A 12 kV current transformer is cast in resin round a copper bar. Two equal ring cores surround the bar, one above the other, for protection and for metering. Design the core.

- The bar is 40 x 6 mm and carries 400 A at 50 Hz. It passes through the ring's middle.
- An 80-turn secondary, 400/5 A, covers the ring 5 mm thick on all sides.
- Leave at least 12 mm of resin between the bar's corners and the winding.
- The resin body is 140 mm wide. Leave at least 8 mm outside the winding.
- Both wound cores share 78 mm of height, with at least 5 mm of resin at each end and 2 mm between them.
- The core must still follow 4 kA, with 0.2 ohm in the whole secondary circuit.
- A cabinet has two such transformers, so 1,600 cores are needed a year.

At 4 kA the secondary carries 50 A, and 0.2 ohm then asks 10 V of the core. That sets its section; the bar and the resin set where it can lie.

The bore is 76 mm. Less the winding it is 66, and the bar's diagonal is 40.4, so (66 - 40.4)/2 = 12.8 mm of resin remains. The outside is 110 mm, or 120 when wound, which leaves 10 mm in the body. The height is 22 mm, or 32 when wound, so two cores take 64 of the 78 mm.

The section is 17 x 22 = 374 mm². The strip's coating and the gaps between its turns take about 5% of it, which leaves 355 mm² of steel. For 10 V the flux density is 10/(4.44 x 50 x 80 x 0.000355) = 1.6 T, below saturation at about 2 T.

The ring is wound from 0.3 mm grain-oriented strip, so the flux runs along the grain and crosses no joint. Tack welds hold the strip's ends, and annealing removes the strain of winding.

CAD program (CadQuery, mm):

```python
"""CT core."""

import cadquery as cq

CT_CORE = (76, 110, 22)

bore, outside, length = CT_CORE

result = cq.Workplane("XY").circle(outside / 2).circle(bore / 2).extrude(length)
```
